A mower's deck hangs on four cranks so that it stays level while it rises; this is the rear one, and 1,000 are needed a year. From its pivot, where a hub with a 24 mm spigot is joined to it, the deck's 11.92 mm pin lies 153 mm away, 3 degrees above the horizontal toward the rear, and the 8 mm end of a tie rod lies 58 mm away at 113 degrees, measured the same way round. The crank swings from 6 degrees above this position to 47 below, the deck's pin loads it with 400 N in a jolt, which the level tie rod balances with up to 1,200 N, and it works outdoors among cuttings and dust. The mower also works across slopes, where part of the 400 N acts sideways on the crank.

But for the deck's sideways push on a slope, all forces act parallel to one plane, so a flat bell crank will do. It is laser-cut from 6 mm S235, which welds readily to the hub.

The outline is drawn round the three holes. It has a 20 mm radius at the pivot and 12 mm at both ends, with straight flanks between, so the arm is deepest where the moment is greatest. Through the pivot hole, counting nothing for the hub, 400 N × 153 mm on 1,246 mm³ gives 49 MPa. Across a slope of 45 degrees, 283 N of the load bend the plate over its 6 mm: beside the pivot hole, 283 N × 141 mm on 232 mm³ gives 172 MPa. The 283 N that still act in the crank's plane add 27 MPa there, which makes 199 MPa, under the 235 MPa at which S235 yields.

The pivot hole is 24.2 mm, to let the spigot drop in for welding. The deck's pin turns with 0.08 mm of play in a 12 mm hole, and the tie rod in one of 8.3 mm. Both are drilled and reamed, since a laser-cut edge is too rough and hard for a joint that moves.

The part in CadQuery (millimetres):

```python
"""Rear crank."""

from math import acos, atan2, cos, degrees, dist, radians, sin
import cadquery as cq


def polar(radius, angle, centre=(0, 0)):
    return centre[0] + radius * cos(radians(angle)), centre[1] + radius * sin(radians(angle))


LEVER_T = 6
LEVER_LEAN, TIE_AT = 23, 58
ARM_L, ARM_RISE = 153, 3  # over its whole swing the arm lifts the deck by 130 mm
TIE_PIN = polar(TIE_AT, 90 + LEVER_LEAN)
ARM_PIN = polar(ARM_L, ARM_RISE)
HUB_SPIGOT = 24
HANGER_R = 12
TIE_D = 8


def hull(a, b):
    """A plate within the taut line round two circles (x, y, r)."""
    way = degrees(atan2(b[1] - a[1], b[0] - a[0]))
    spread = degrees(acos((a[2] - b[2]) / dist(a[:2], b[:2])))
    return (
        cq.Workplane("YZ")
        .moveTo(*polar(a[2], way + spread, a))
        .threePointArc(polar(a[2], way + 180, a), polar(a[2], way - spread, a))
        .lineTo(*polar(b[2], way - spread, b))
        .threePointArc(polar(b[2], way, b), polar(b[2], way + spread, b))
        .close()
        .extrude(LEVER_T / 2, both=True)
    )


def make_rear_crank():
    """A bell crank about its pivot: an upper lever to the tie, and the arm that carries the deck."""
    plate = hull((0, 0, 20), (*TIE_PIN, 12)).union(hull((0, 0, 20), (*ARM_PIN, HANGER_R)))
    for at, d in (((0, 0), HUB_SPIGOT + 0.2), (ARM_PIN, 12), (TIE_PIN, TIE_D + 0.3)):
        plate = plate.cut(cq.Workplane("YZ").moveTo(*at).circle(d / 2).extrude(LEVER_T, both=True))
    return plate


result = make_rear_crank()
```
